The pinion on a micro servo's motor shaft runs at up to 18,000 rpm and passes on 1.73 mN m at stall, in greased, damp air. It sits on a plain 1.0 mm steel shaft and meshes with a 32-tooth plastic wheel 5.85 mm away (module 0.3, 20°, shift -0.5, tip radius 4.96), which it must gear down 4.57:1. Heights from the motor's front face: the motor's boss ends at 0.7 mm, the mating wheel runs between 0.8 and 1.7 mm, and another wheel passes over the teeth as low as 2.74 mm; the shaft may shift endwise by up to 0.3 mm. Our finest hob is module 0.3, and we need 300,000 pinions a year.

The ratio leaves 7 teeth. So few would be badly undercut, so the profile is shifted outward by half a module, which thickens the roots and matches the wheel.

Only 0.33 mm of metal remains between the bore and the tooth roots. A plastic rim that thin would creep on a press fit, so the pinion is brass C360: turned and drilled from bar, reamed, then hobbed on its own bore so that the teeth run true at speed.

The bore is 0.985 mm, a 0.015 mm press on the shaft, with a chamfer to start it. The tooth force is only 1.73 / 1.05 = 1.6 N.

With the shaft down, its 1.4 mm length covers the mating wheel and ends 2.2 mm above the motor's face. That leaves 0.54 mm under the wheel overhead. When the shaft has risen by its full end play, 0.24 mm is still left there, and over half of the mating wheel's face stays engaged.

CAD program (build123d, mm):

```python
"""Motor pinion. Its lower end is at z = 0, which lies 0.8 mm above the motor's front face when the shaft is down."""

import math
from collections import namedtuple
from build123d import *

PIN_X = 0.0
MOTOR_X = 5.85
Gear = namedtuple("Gear", "module teeth pressure_angle shift root_r foot_r tip_r")


def stage(centres, counts, pressure_angle, shift, pinion_radii, wheel_radii):
    """A pinion and its wheel, shifted by the same amount outward and inward."""
    module = 2 * centres / sum(counts)
    return Gear(module, counts[0], pressure_angle, shift, *pinion_radii), Gear(module, counts[1], pressure_angle, -shift, *wheel_radii)


MOTOR_PINION, FIRST_WHEEL = stage(MOTOR_X - PIN_X, (7, 32), 20, 0.5, (0.825, 0.9, 1.45), (4.28, 4.36, 4.96))  # module 0.3 is the finest hob
THINNING = 0.08  # each tooth is thinned by this share of the module for backlash
BORE_CHAMFER = 0.1
PINION_LONG = 1.4
PINION_BORE = 0.985
UP = (Align.CENTER, Align.CENTER, Align.MIN)


def polar(radius, degrees):
    return radius * math.cos(math.radians(degrees)), radius * math.sin(math.radians(degrees))


def teeth(gear):
    """An involute gear with rounded roots and a tooth on +x."""
    pressure = math.radians(gear.pressure_angle)
    base_r = gear.module * gear.teeth / 2 * math.cos(pressure)
    foot_r, step = gear.foot_r, 360 / gear.teeth

    def half_angle(radius):
        roll = math.acos(min(base_r / radius, 1))
        at_pitch = (math.pi / 2 + 2 * gear.shift * math.tan(pressure) - THINNING) / gear.teeth
        return math.degrees(at_pitch + math.tan(pressure) - pressure - math.tan(roll) + roll)

    start_r = max(base_r, foot_r)
    radii = [start_r + (gear.tip_r - start_r) * share for share in (0, 0.15, 0.4, 0.7, 1)]
    edges = []
    for middle in (k * step for k in range(gear.teeth)):
        flanks = [[Vector(polar(r, middle + side * half_angle(r))) for r in radii] for side in (-1, 1)]
        feet = [polar(foot_r, middle + side * half_angle(foot_r)) for side in (-1, 1)]
        edges += [Edge.make_spline(flank) for flank in flanks]
        edges.append(Edge.make_three_point_arc(flanks[0][-1], polar(gear.tip_r, middle), flanks[1][-1]))
        edges.append(Edge.make_three_point_arc(feet[1], polar(gear.root_r, middle + step / 2), polar(foot_r, middle + step - half_angle(foot_r))))
        if foot_r < start_r:
            edges += [Edge.make_line(foot, flank[0]) for foot, flank in zip(feet, flanks)]
    return Face(Wire(edges))


with BuildPart() as pinion:
    extrude(teeth(MOTOR_PINION), amount=PINION_LONG, dir=(0, 0, 1))
    Cylinder(PINION_BORE / 2, PINION_LONG, align=UP, mode=Mode.SUBTRACT)
    Cone(PINION_BORE / 2 + BORE_CHAMFER, PINION_BORE / 2, BORE_CHAMFER, align=UP, mode=Mode.SUBTRACT)

result = pinion.part
```
